Sliding blades divide the chamber of a small air motor. Seen from the rotor's axis, each works in a radial slot 1.5 mm wide in a 12.1 mm rotor; the slot's floor is 2 mm out over the middle 11.5 mm and then rises at 16 mm radius towards both ends. The blade must follow a 14 mm bore centred 0.9 mm off the axis, between end walls 24 mm apart, at up to 30,000 rpm with 5 bar on one side. A coil spring, 1.3 mm across, stands at mid-length on a seat 1.25 mm from the axis and must never be shorter than 2 mm. Oil mist is the only lubricant. Each motor takes five, so 7,500 are needed a year, plus spares.

The blade rubs on steel all its life and is thrown outwards at speed, so it should be light and wear before the bore does. Phenolic laminate does both, and is milled from sheet without a mould.

It is 1.4 mm thick, with 0.1 mm of play in the slot, and 23.9 mm long between walls 24 mm apart. The tip travels from about 6.07 to 7.87 mm from the axis, a stroke of 1.8 mm. A height of 3.9 mm leaves over 0.1 mm above the floor when fully in, and 2.1 mm in the slot at mid-length when fully out. The inner edge copies the floor's curve, which keeps as much guided height as the slot allows.

A notch 1.5 mm wide and 1.2 mm deep seats the spring and leaves it 2.1 mm at its shortest. Air pushes with about 22 N on the exposed part, for a bending stress of only some 2.5 MPa.

The part in FreeCAD (millimetres):

```python
"""Vane. The tip lies on the y axis; the curved inner edge follows the slot's floor."""

import math

import FreeCAD as App
import Part
from FreeCAD import Vector

SLOT_FLAT_L = 11.5
SAW_D = 32
VANE_T, VANE_H, VANE_L = 1.4, 3.9, 23.9
VANE_NOTCH_W = 1.5
VANE_NOTCH_DEPTH = 1.2

r = SAW_D / 2
z = -VANE_T / 2
end_angle = math.asin((VANE_L - SLOT_FLAT_L) / 2 / r)


def floor_point(angle, side):
    """Point on the slot's round end, at an angle from its flat; side is 1 or -1 in y."""
    return Vector(
        r - VANE_H - r * math.cos(angle),
        side * (SLOT_FLAT_L / 2 + r * math.sin(angle)),
        z,
    )


def floor_arc(side):
    return Part.Arc(
        floor_point(0, side),
        floor_point(end_angle / 2, side),
        floor_point(end_angle, side),
    ).toShape()


# notch for the spring
inner = Part.makePolygon([
    floor_point(0, 1),
    Vector(-VANE_H, VANE_NOTCH_W / 2, z),
    Vector(-VANE_H + VANE_NOTCH_DEPTH, VANE_NOTCH_W / 2, z),
    Vector(-VANE_H + VANE_NOTCH_DEPTH, -VANE_NOTCH_W / 2, z),
    Vector(-VANE_H, -VANE_NOTCH_W / 2, z),
    floor_point(0, -1),
])
outer = Part.makePolygon([
    floor_point(end_angle, -1),
    Vector(0, -VANE_L / 2, z),
    Vector(0, VANE_L / 2, z),
    floor_point(end_angle, 1),
])

profile = Part.Wire(inner.Edges + [floor_arc(-1)] + outer.Edges + [floor_arc(1)])
vane = Part.Face(profile).extrude(Vector(0, 0, VANE_T))

result = vane
Part.show(result)
```
